This foot of an insulated thyristor module passes 910 W into a heat sink and takes the pull of an internal clamp; the module may weigh 1.2 kg, and its other parts take about 0.7 kg. From the module's centre, on the plane where a ceramic plate rests, two 30 mm chips at x = ±18 mm press down with 9 kN each through unsoldered joints, and six M5 screws at (0, ±18) and (±27.5, ±18) pull up with about 3 kN each, their tips 6.9 mm (±0.4) below that plane. Spigots of 7.4 mm round those screws, and the rim of a bonded housing, 65 x 46 mm inside with 20 mm wide bays at both ends, stop 1 mm below it; four M6 cap screws with 11 mm washers hold the module at 80 x 38 mm, in 55 mm of width, and we build 20,000 a year.

Heat calls for copper, and the clamp decides its temper. The load bends the plate across its width: 9000 N × 11.6 mm / 1000 mm³ = 104 MPa. Soft copper would yield, so I use half-hard flat bar, sawn, milled, drilled, tapped and nickel-plated.

The plate is 7.5 mm thick with a 1 mm raised bed. The screws get 5.9 mm of thread, and their tips stay at least 1.2 mm inside the heat-sink face. Another millimetre would stiffen it but add 39 g.

Only the bed is ground, because unsoldered joints need flatness. It fits the housing with 0.2 mm of play a side and so locates it. Its round ends reach x = ±35: the chips reach ±33, and a plain rectangle inside the housing would stop at ±32.3. Six 7.7 mm seats take the spigots, with 0.15 mm all round for adhesive.

At 92 x 50 mm, 0.5 mm of copper remains outside each M6 washer.

The part in CadQuery (millimetres):

```python
"""Baseplate. z = 0 is the heat-sink face; the ceramic plate rests at z = 8.5."""

import cadquery as cq

PLAY = 0.2
BASE_L, BASE_W, BASE_T, BASE_R = 92, 50, 7.5, 1
FIX_X, FIX_Y, FIX_D, FIX_CSK = 80, 38, 6.5, 7.5  # module 50, for M6 cap screws with small washers, ISO 7092
BED_H, BED_D, BED_BLEND, SEAT_D = 1, 34, 8.5, 7.7  # a ground bed: it stiffens the base, and locates housing and frame
STACK_PITCH = 36
STACKS = (-STACK_PITCH / 2, STACK_PITCH / 2)
FIXINGS = [(i * FIX_X / 2, j * FIX_Y / 2) for j in (-1, 1) for i in (j, -j)]
SCREW_D = 5
SCREW_X = 27.5
SCREW_Y = 18
SCREWS = [(i * SCREW_X, j * SCREW_Y) for j in (-1, 1) for i in (j, 0, -j)]
CASE_L = 69
CASE_R = 1
WALL = 2
BED_Z = BASE_T + BED_H

rounds = cq.Workplane("XY").pushPoints([(x, 0) for x in STACKS]).circle(BED_D / 2).extrude(BED_Z)
bed = (
    cq.Workplane("XY")
    .rect(CASE_L - 2 * (WALL + PLAY), BASE_W - 2 * (WALL + PLAY))
    .extrude(BED_Z)
    .edges("|Z")
    .fillet(CASE_R)
    .union(rounds)
    .edges("|Z")
    .filter(lambda e: 1 < abs(e.Center().y) < BED_D / 2)
    .fillet(BED_BLEND)
)

result = (
    cq.Workplane("XY")
    .rect(BASE_L, BASE_W)
    .extrude(BASE_T)
    .edges("|Z")
    .fillet(BASE_R)
    .faces(">Z")
    .workplane(origin=(0, 0, BASE_T))
    .pushPoints(FIXINGS)
    .cskHole(FIX_D, FIX_CSK, 90)
    .union(bed)
    .faces(">Z")
    .workplane(origin=(0, 0, BED_Z))
    .pushPoints(SCREWS)
    .cboreHole(SCREW_D, SEAT_D, BED_H)  # M5, and a seat for the frame's spigot
)
```
